Static charge must run from a disk drive to the metal bay around it. One contact sits on each side rail of the tray, so we need 400,000 a year, the same part left and right.

The rail is 3 mm thick, with the drive inside and the bay wall 0.2 to 0.5 mm outside. Measured from the rail's front end, M3 countersunk screws pass at 21.4 and 36 mm; either may be in use. Their 5 mm heads lie 0.2 mm below the outer face and must seat on the rail's own countersink. The rail has a 0.4 mm deep seat along the outside, and openings through to the inside at 15.3 to 17.6 mm (3.0 mm wide) and 51.6 to 60 mm (3.9 mm wide). Between them, from 40.5 mm, there is a relief 1.5 mm deep. The inner face is recessed too, as wide as the openings: 0.5 mm deep from 13.4 mm to the front opening, and 0.4 mm deep from the rear opening to 64.7 mm. Each countersink has two grooves, one before the screw and one behind it, 2 mm wide and 0.16 mm deeper than the cone.

The contact must survive being pressed flush with the rail. Our presses cut, bend and emboss, but cannot draw a cone.

I take 0.15 mm stainless spring strip, 301, from a progressive die. A long bow stands 0.8 mm out of the rail, so it still presses on a wall 0.5 mm away, and the relief lets it go flush.

The screws are the contact to the drive. Since the strip can't be dished, each eye is 5.1 mm wide and lets the head through to the rail, while two petals, 1.8 mm wide and bent down 45°, are pinched under it.

The front tab and the tail pass through the rail's openings and hook the spring in place before any screw is fitted. A dimple 0.18 mm high on the tail touches the drive as a second path, and a toe beyond it rests on the rail, so that the dimple can give.

The outline is symmetrical about the line through both eyes, so one part turned over serves either rail.

CAD program (CadQuery, mm):

```python
"""Grounding spring. About the line through its two eyes, so that it serves either rail."""

import math

import cadquery as cq

PLAY = 0.2
BAY_W = 70.2
HOLE_UP = 3
FRONT_HOLES = (21.4, 36)  # the forward set leaves room for an interposer
RAIL_L = 126.2
RAIL_T = 3
RAIL_IN = BAY_W / 2
RAIL_OUT = RAIL_IN + RAIL_T
SINK_D, HEAD_SUNK = 5.1, 0.2  # the drive screws' heads lie below the faces that slide
DRIVE_SCREW = (3, 5, 4.5)  # countersunk; it enters the drive 1.7, and SFF-8201 allows 2 in the thinnest
HEAD_RIM = 0.2
STRIP_T, STRIP_R = 0.15, 0.6
SEAT_DEPTH, TAB_DEPTH, TOE_DEPTH = HEAD_SUNK + HEAD_RIM, 0.5, 0.4
SEAT_X = RAIL_OUT - SEAT_DEPTH
LEAF_X, TAB_X, TAIL_X = SEAT_X + STRIP_T / 2, RAIL_IN + TAB_DEPTH - STRIP_T / 2, RAIL_IN + STRIP_T / 2
BOW = [(LEAF_X, 40.5), (38.8, 47.5), (37.8, 52.5), (TAIL_X, 57.2)]
TOE = [(TAIL_X, 62.2), (TAIL_X + TOE_DEPTH - STRIP_T, 63.7)]  # it presses on the rail, and leaves the dimple free to give
LEAF_PATH = [(TAB_X, 13.6), (TAB_X, 15.9), (LEAF_X, 17.1), *BOW, *TOE]
LEAF_W = 3.7
TAB_W, LOBE = 2.8, [(-3.6, LEAF_W / 2), (-2, HOLE_UP), (2, HOLE_UP), (3.6, LEAF_W / 2)]  # the edge beside an eye
PETAL_W, PETAL_REACH, PETAL_DROP, PETAL_ROOT, RELIEF = 1.8, DRIVE_SCREW[1] / 2, 0.8, 3, 0.5
DIMPLE_Y, DIMPLE_L, DIMPLE_W, DIMPLE_H = 59.8, 2.8, 1.2, 1.2 * STRIP_T


def along(x):
    """The plane at x, with y and z as its axes."""
    return cq.Workplane("YZ", origin=(x, 0, 0))


def both_ways(half):
    """The points of an upper half, followed by their mirror images."""
    return half + [(u, -v) for u, v in reversed(half)]


def strip_side(path, shift):
    """The line at a distance to the left of a path: its two ends, and between them three points for each bend."""
    path = [cq.Vector(*p) for p in path]
    ways = [(b - a).normalized() for a, b in zip(path, path[1:])]
    lefts = [cq.Vector(-way.y, way.x) for way in ways]
    middle_r = STRIP_R + STRIP_T / 2
    points = [path[0] + lefts[0] * shift]
    for i, corner in enumerate(path[1:-1]):
        before, after = ways[i], ways[i + 1]
        turn = math.copysign(1, before.cross(after).z)
        inward = (after - before).normalized()
        centre = corner + inward * (middle_r / math.cos(before.getAngle(after) / 2))
        r = middle_r - turn * shift
        points += [centre - lefts[i] * (turn * r), centre - inward * r, centre - lefts[i + 1] * (turn * r)]
    return points + [path[-1] + lefts[-1] * shift]


def strip(path, width):
    """Spring strip, bent along a middle line that lies in the XY plane."""
    left = strip_side(path, STRIP_T / 2)
    right = strip_side(path, -STRIP_T / 2)[::-1]
    profile = cq.Workplane("XY").moveTo(left[0].x, left[0].y)
    for side in (left, right):
        profile = profile if side is left else profile.lineTo(side[0].x, side[0].y)
        for start, middle, end in zip(side[1:-1:3], side[2:-1:3], side[3:-1:3]):
            profile = profile.lineTo(start.x, start.y).threePointArc((middle.x, middle.y), (end.x, end.y))
        profile = profile.lineTo(side[-1].x, side[-1].y)
    return profile.close().extrude(width / 2, both=True)


def petal_path(y, way):
    """The middle line of the petal before (-1) or behind (1) the eye at y."""
    return [(LEAF_X, y + way * (PETAL_ROOT + PLAY)), (LEAF_X, y + way * PETAL_REACH), (LEAF_X - PETAL_DROP, y + way * (PETAL_REACH - PETAL_DROP))]


eyes = [(y, 0) for y in FRONT_HOLES]
outline = (
    along(RAIL_IN - 1)
    .moveTo(RAIL_L / 2, 0)
    .rect(RAIL_L, TAB_W)
    .extrude(2 * RAIL_T)
    .moveTo((FRONT_HOLES[0] + RAIL_L) / 2, 0)
    .rect(RAIL_L - FRONT_HOLES[0], LEAF_W)
    .extrude(2 * RAIL_T)
)
for y in FRONT_HOLES:
    lobe = along(RAIL_IN - 1).polyline([(y + u, v) for u, v in both_ways(LOBE)]).close().extrude(2 * RAIL_T)
    outline = outline.union(lobe)
outline = outline.cut(along(RAIL_IN - 1).pushPoints(eyes).circle(SINK_D / 2).extrude(2 * RAIL_T))
outline = outline.cut(along(RAIL_IN - 1).pushPoints(eyes).rect(2 * PETAL_ROOT, PETAL_W + 2 * RELIEF).extrude(2 * RAIL_T))

part = strip(LEAF_PATH, 2 * HOLE_UP).intersect(outline)
for y in FRONT_HOLES:
    for way in (-1, 1):
        part = part.union(strip(petal_path(y, way), PETAL_W))

# The dimple that touches the drive
dimple, hollow = (
    along(RAIL_IN + lower)
    .center(DIMPLE_Y, 0)
    .slot2D(DIMPLE_L + 2 * DIMPLE_H, DIMPLE_W + 2 * DIMPLE_H)
    .extrude(-DIMPLE_H, taper=45)
    for lower in (0, STRIP_T)
)
part = part.union(dimple).cut(hollow)

result = part
```
